- Tilt joint between a music stand's stem and its desk, 20,000 a year.
- Datum: the axis of a level M6 pivot bolt, square to the upright stem.
- Stem: painted tube, 19.14 mm diameter, 2 mm wall, clamped in the head for good with an M6 screw and a nut 10 mm across flats.
- The desk's bracket straddles the head, with 24.76 mm between its cheeks. The cheeks sweep a 15 mm radius below the axis.
- A fibre washer, 12 x 28 x 0.8 mm, lies between each cheek and the head, and must stay centred.
- The bolt's square neck, 6.4 mm, reaches 1.5 mm into one side of the head.
- The bracket's back plate runs 18 mm from the axis. The head must stop it at upright and at level, 90° apart.
- The bolt squeezes the joint with up to about 900 N, to hold 1.8 N·m.

The shape combines a wide friction face, a socket and two stops, so I mould it in glass-filled nylon.

The round boss is 23 mm wide. With both washers it makes 24.6 mm, which leaves 0.16 mm between the cheeks for the bolt to draw shut. Its 29 mm diameter backs the washers, and spigots of 11.7 x 0.5 mm centre them. Ring grooves core the boss on both sides and leave a 3 mm web between them. A 9.5 mm recess clears the bolt's neck.

The socket is 28 mm deep, with a shoulder for the stem's end. A 4.5 mm slit and two ears let the screw pinch it shut. It is 25 mm across, too wide for the bracket, so it narrows to 22.6 mm where the cheeks pass and reaches its full width only 18 mm below the axis.

Two noses, 4 mm thick, meet the back plate at upright and level. The mould parts through them, and a side core forms socket and slit.

The model, in CadQuery:

```python
"""Pivot head. The bolt clamps a solid boss above the stem's end; a pinch screw draws the slit socket shut."""

import math

import cadquery as cq

DRAFT = 1
COAT = 0.07  # powder, on each face
M6_CLEAR = 6.6
NUT_AF = 10
POCKET_AF = NUT_AF + 0.2
SLIT = 4.5
EAR_D, EAR_SEAT, EAR_NUT, EAR_BACK = 14.5, 8.2, -5, -10.5
STEM_D = 19
HEAD_D, HEAD_W, HEAD_WALL, HEAD_BOSS, NOSE_T, NOSE_REACH = 29, 23, 3, 15.5, 4, 20
SOCKET_D, SOCKET_NECK, SOCKET_TOP, SOCKET_L = 25, 22.6, 17, 45  # diameters, then depths under the bolt
SOCKET_EAR = 16.5, -34  # radius and height of the socket's pinch screw
FRICTION_BORE = 12
SPIGOT_H = 0.5
WEB = 18
CHEEK_R = 15
PIVOT_HOLE = 6.3
NECK_L = 4
NECK_CLEAR = 9.5


def pinch_ears(r, z):
    """A lug along x, for a screw along y; the slit parts it into two ears."""
    plane = cq.Workplane("XZ", origin=(r - 5, 0, z))
    back = plane.slot2D(10 + EAR_D, EAR_D).extrude(-EAR_BACK, taper=DRAFT)
    seat = plane.slot2D(10 + EAR_D, EAR_D).extrude(-EAR_SEAT, taper=DRAFT)
    return back.union(seat)


def pinch_holes(r, z):
    screw = cq.Workplane("XZ", origin=(r, 0, z)).circle(M6_CLEAR / 2).extrude(EAR_D, both=True)
    nut = (
        cq.Workplane("XZ", origin=(r, EAR_NUT, z))
        .polygon(6, POCKET_AF / math.cos(math.pi / 6))
        .extrude(EAR_D)
    )
    return screw.union(nut)


def head_socket():
    """A lead-in, a straight seat with a shoulder for the stem's end, and a slit that lets it close."""
    r = STEM_D / 2 + COAT + 0.01
    seat = (
        cq.Workplane("XZ")
        .polyline([(0, -SOCKET_L), (r + 0.6, -SOCKET_L), (r, 1 - SOCKET_L), (r, -SOCKET_TOP), (r - 1, -SOCKET_TOP),
                   (r - 1.1, 4.5 - SOCKET_TOP), (0, 4.5 - SOCKET_TOP)])
        .close()
        .revolve(360, (0, 0), (0, 1))
    )
    slit = cq.Workplane("XY", origin=(0, 0, -SOCKET_L)).box(
        SLIT, SOCKET_D, SOCKET_L - SOCKET_TOP, centered=(True, False, False)
    )
    return seat.union(slit)


head = cq.Workplane("YZ").circle(HEAD_D / 2).extrude(HEAD_W / 2, both=True, taper=DRAFT)

# spigots centre the friction washers
spigots = cq.Workplane("YZ").circle(FRICTION_BORE / 2 - 0.15).extrude(HEAD_W / 2 + SPIGOT_H, both=True)

# the socket widens below the bracket's cheeks
barrel = (
    cq.Workplane("XZ")
    .polyline([(0, 0), (0, -SOCKET_L), (SOCKET_D / 2, -SOCKET_L), (SOCKET_D / 2, -CHEEK_R - 3),
               (SOCKET_NECK / 2, -CHEEK_R), (SOCKET_NECK / 2, 0)])
    .close()
    .revolve(360, (0, 0), (0, 1))
)

# the bracket's web meets one nose when level, the other when upright
noses = (
    cq.Workplane("YZ")
    .polyline([(4, 10), (7, WEB), (NOSE_REACH, WEB), (NOSE_REACH, WEB - 5), (12, -6)])
    .close()
    .polyline([(-10, -4), (-WEB, -7), (-WEB, 1 - CHEEK_R), (-10, -2 * CHEEK_R)])
    .close()
    .extrude(NOSE_T / 2, both=True)
)

head = (
    head.union(spigots)
    .union(barrel)
    .union(pinch_ears(*SOCKET_EAR).rotate((0, 0, 0), (0, 0, 1), 90))
    .union(noses)
)

groove_plane = cq.Workplane("YZ", origin=(HEAD_WALL / 2, 0, 0))
boss = groove_plane.circle(HEAD_BOSS / 2 + 0.2).extrude(HEAD_W / 2, taper=DRAFT)
groove = groove_plane.circle(HEAD_D / 2 - HEAD_WALL - 0.2).extrude(HEAD_W / 2, taper=-DRAFT).cut(boss)

pivot = cq.Workplane("YZ").circle(PIVOT_HOLE / 2).extrude(HEAD_W / 2 + SPIGOT_H, both=True, taper=-DRAFT)
neck = (
    cq.Workplane("YZ", origin=(NECK_L - HEAD_W / 2, 0, 0))
    .circle(NECK_CLEAR / 2)
    .extrude(-(HEAD_W / 2 + SPIGOT_H), taper=-DRAFT)
)

result = (
    head.cut(groove)
    .cut(groove.mirror("YZ"))
    .cut(head_socket())
    .cut(pivot)
    .cut(neck)
    .cut(pinch_holes(*SOCKET_EAR).rotate((0, 0, 0), (0, 0, 1), 90))
)
```
